- A walking toy's boot hangs on a main bar, 75 mm between pivots. This second link keeps the sole level while the leg swings 9 degrees each way.
- Datum: the upper pivot, a plastic post 3.6 mm across. The lower pivot is a 3 mm steel pin. The pivots of link and bar are 9 apart.
- At both ends the shoulders beside the link stand 3.3 apart. The main bar runs along one side.
- With the foot fully back, the knee's axis is 29.8 below the datum and 8 behind the line between the link's pivots. A wall of the knee stands 11.1 ahead of the axis.
- Loads: 16 N of push, when the toy stands on one front wheel; 70 N of pull, when a child tugs the boot.
- Greased, indoors. 200,000 a year.

To keep the sole level the link must match the bar, so its pivots are 75 apart. It is a flat ABS moulding, 3 thick in the 3.3 gap and 6 wide.

The upper eye is 6.6 across round a 3.8 hole, so the pull gives 70 N / (2.8 x 3) = 8.3 MPa there, well within ABS. Under push, a free strut of this section would buckle at about 50 N, three times the 16 N.

A straight link would almost touch the knee. With the foot back, its front edge would be 8 + 3 = 11.0 ahead of the knee's axis, only 0.1 from the wall. I bend the link 1.4 to the rear at that height, which leaves 1.5. In the bend the pull gives 70/18 + 70 x 1.4/18 = 9.3 MPa, which is still low.

The holes are 0.2 over the post and 0.1 over the pin, so the greased eyes turn freely without bushes.

The model, in build123d:

```python
"""Level link. Its origin is on its post, in the middle of the eye."""

from build123d import *

LEVEL_HIP = (-5.5, 96)
LINK_LENGTH = 75
LEVEL_X = (31.7, 34.7)
LEVEL_POST = (5.6, 3.6, 36.2)
LINK_WIDTH = 6
LINK_EYE_D = 6.6
KNEE = (-1.5, 66.2)
ANKLE_PIN = (3, 16)
KNEE_TO_POST = LEVEL_HIP[1] - KNEE[1]

spine = [(0, 0), (1.4, -KNEE_TO_POST), (0, -LINK_LENGTH)]
with BuildPart() as link:
    with BuildSketch(Plane.YZ):
        for a, b in zip(spine, spine[1:]):
            SlotCenterPoint(((a[0] + b[0]) / 2, (a[1] + b[1]) / 2), b, LINK_WIDTH)
        for end, d in ((spine[0], LEVEL_POST[1] + 0.2), (spine[-1], ANKLE_PIN[0] + 0.1)):
            with Locations(end):
                Circle(LINK_EYE_D / 2)
                Circle(d / 2, mode=Mode.SUBTRACT)
    extrude(amount=(LEVEL_X[1] - LEVEL_X[0]) / 2, both=True)

result = link.part
```
